- Job: takes torque from a sliding splined shaft into a tube welded round it.
- Datum: the sleeve's open mouth, shaft pushed in.
- Shaft: land 35.95 mm across, to 94 mm inside; a 45 degree stop cone from 34 mm across at 98 mm to 29 mm at 100.5 mm; teeth of module 1.25, 25 degrees, 35 mm over the tips, from 139 to 193.5 mm. One tooth of 26 is missing. It slides out 40 mm.
- Tube: 50 mm outside, starts at 86 mm, bored 44.5 mm for 25 mm, then 44 mm. Bevelled 30 degrees; 2 mm root gap.
- Mouth: a wiper in a pressed cup, 43.1 mm across and 5 mm deep.
- Inner end: a plug 36.25 mm across, 8 mm deep.
- One M6 grease nipple; spent grease must leave at the mouth.
- Load: 950 Nm for a short time, 346 Nm bending.
- Mud outside; 10,000 a year.

Weld heat and a close sliding fit meet in this part, so I keep them apart. The weld's middle is 85 mm from the mouth. The 36 mm guide ends at 40 mm and the teeth begin at 100 mm. Between them the bore is opened to 37.5 mm, so shrinkage can't grip the land.

C45 hollow bar is strong enough: under the weld, 950 Nm gives 191 MPa equivalent, against about 305 if the temper is lost there.

The sleeve is turned, then broached right through. The guide is wider than the teeth's 35.4 mm outer diameter, so the broach passes. One space is left uncut for the missing tooth. The teeth end in a 45 degree cone, which stops the shaft.

The nipple is tapped at 66 mm, between mouth and weld, where no torque passes. A 4 x 0.6 mm groove along the guide leads spent grease to the wiper.

Outside, a 44.54 mm collar centres the tube and backs the weld; the tail behind it is 43 mm to clear the tube's bore.

The part in FreeCAD (millimetres):

```python
"""Spline sleeve."""

from math import acos, cos, pi, radians, sin, tan
import FreeCAD as App
import Part
from FreeCAD import Vector

TUBE_D = 50
SEAT_D, SEAT_LENGTH, LEAD = 44.5, 25, 0.5  # bored ends of the tube
VEE = 60
ROOT_GAP = 2
SLEEVE_WELD = 85
COLLAR_D, COLLAR = SEAT_D + 0.04, SEAT_LENGTH  # centres the tube and backs the weld, which alone carries the torque
SLEEVE_D, SLEEVE_SHOWN, SLEEVE_CHAMFER = 47, 75, 1.2
SLEEVE_LENGTH, TAIL_D = 206, 43
MODULE = 1.25
TEETH = 26
PRESSURE_ANGLE = 25
PITCH_D = MODULE * TEETH
SPLINE_TIP = PITCH_D + 2 * MODULE
SPLINE_MINOR, SPLINE_MAJOR = PITCH_D - 2 * MODULE, SPLINE_TIP + 0.4
GUIDE_D, GUIDE_END = 36, 40  # H8; so large that the teeth pass inside the wiper's lip
LAND_LENGTH = 94
LAND_LEAD_D, LAND_LEAD = 34, 4  # opens the wiper's lip
SLEEVE_NIPPLE = 66
CHAMBER_D, CHAMBER_RAMP = GUIDE_D + 1.5, 5  # clears the land where the weld shrinks the sleeve; the teeth begin behind it
STOP_CONE = LAND_LENGTH + LAND_LEAD + LAND_LEAD_D / 2  # pushed together, the shank and the sleeve's teeth meet on this 45 degree cone
PURGE_WIDTH, PURGE_DEPTH = 4, 0.6  # a groove along the guide: spent grease leaves by it and lifts the wiper's lip
MOUTH_D, MOUTH_DEPTH, MOUTH_LEAD = 43, 7.5, 0.25
PLUG_D = 36
PLUG_DEPTH = 8
NIPPLE_THREAD = 6
BEVEL = tan(radians(VEE / 2))
HUB_BEVEL = [(-ROOT_GAP / 2, COLLAR_D / 2), (-ROOT_GAP / 2 - (TUBE_D - COLLAR_D) / 2 * BEVEL, TUBE_D / 2)]
WELD_COLLAR = [(COLLAR, TAIL_D / 2), (COLLAR - 4 * LEAD, COLLAR_D / 2), *HUB_BEVEL]
SLEEVE_TAIL = [(SLEEVE_LENGTH, TAIL_D / 2 - LEAD), (SLEEVE_LENGTH - LEAD, TAIL_D / 2), *[(SLEEVE_WELD + x, r) for x, r in WELD_COLLAR]]
SLEEVE_NOSE = [(0, SLEEVE_D / 2 - SLEEVE_CHAMFER), (SLEEVE_CHAMFER, SLEEVE_D / 2), (SLEEVE_SHOWN, SLEEVE_D / 2),
               (SLEEVE_SHOWN, TUBE_D / 2 - LEAD), (SLEEVE_SHOWN + LEAD, TUBE_D / 2)]
MOUTH_BORE = [(0, MOUTH_D / 2 + MOUTH_LEAD), (2 * LEAD, MOUTH_D / 2), (MOUTH_DEPTH, MOUTH_D / 2), (MOUTH_DEPTH, GUIDE_D / 2)]
CHAMBER = [(GUIDE_END, GUIDE_D / 2), (GUIDE_END + CHAMBER_RAMP, CHAMBER_D / 2), *[(STOP_CONE - d / 2, d / 2) for d in (CHAMBER_D, SPLINE_MINOR)]]
PLUG_BORE = [(SLEEVE_LENGTH, PLUG_D / 2 + MOUTH_LEAD), (SLEEVE_LENGTH - 2 * LEAD, PLUG_D / 2), *[(SLEEVE_LENGTH - PLUG_DEPTH, d / 2) for d in (PLUG_D, SPLINE_MINOR)]]


def spline_flanks(root_d, tip_d, thickness, first=0):
    """Root, middle and tip of each involute flank, in order round the spline; thickness is the tooth's on the pitch circle. Tooth 0 is the master."""
    base_d = PITCH_D * cos(radians(PRESSURE_ANGLE))
    involute = lambda d: tan(acos(base_d / d)) - acos(base_d / d)
    half = lambda d: thickness / PITCH_D + involute(PITCH_D) - involute(max(d, base_d))
    rise = (root_d, (root_d + tip_d) / 2, tip_d)
    polar = lambda d, angle: Vector(0, d / 2 * cos(angle), d / 2 * sin(angle))
    return [[polar(d, 2 * pi * k / TEETH + side * half(d)) for d in rise[::-side]] for k in range(first, TEETH) for side in (-1, 1)]


def spline(flanks):
    edges = []
    for flank, following in zip(flanks, flanks[1:] + flanks[:1]):
        start, end = flank[2], following[0]
        middle = (start + end).normalize() * start.Length
        edges.append(Part.Arc(*flank).toShape())
        edges.append(Part.Arc(start, middle, end).toShape())
    return Part.Face(Part.Wire(edges))


profile = [*SLEEVE_NOSE, *SLEEVE_TAIL[::-1], *PLUG_BORE, *CHAMBER[::-1], *MOUTH_BORE[::-1]]
outline = Part.makePolygon([Vector(x, 0, r) for x, r in profile + profile[:1]])
part = Part.Face(outline).revolve(Vector(0, 0, 0), Vector(1, 0, 0), 360)
teeth = spline(spline_flanks(SPLINE_MINOR - 0.2, SPLINE_MAJOR, MODULE * pi / 2, first=1)).extrude(Vector(SLEEVE_LENGTH, 0, 0))
purge = Part.makeBox(GUIDE_END + CHAMBER_RAMP, GUIDE_D / 2 + PURGE_DEPTH, PURGE_WIDTH, Vector(0, 0, -PURGE_WIDTH / 2))
nipple = Part.makeCylinder(NIPPLE_THREAD / 2, SLEEVE_D, Vector(SLEEVE_NIPPLE, 0, 0), Vector(0, -1, 0))

result = part.cut(teeth).cut(purge).cut(nipple).removeSplitter()
Part.show(result)
```
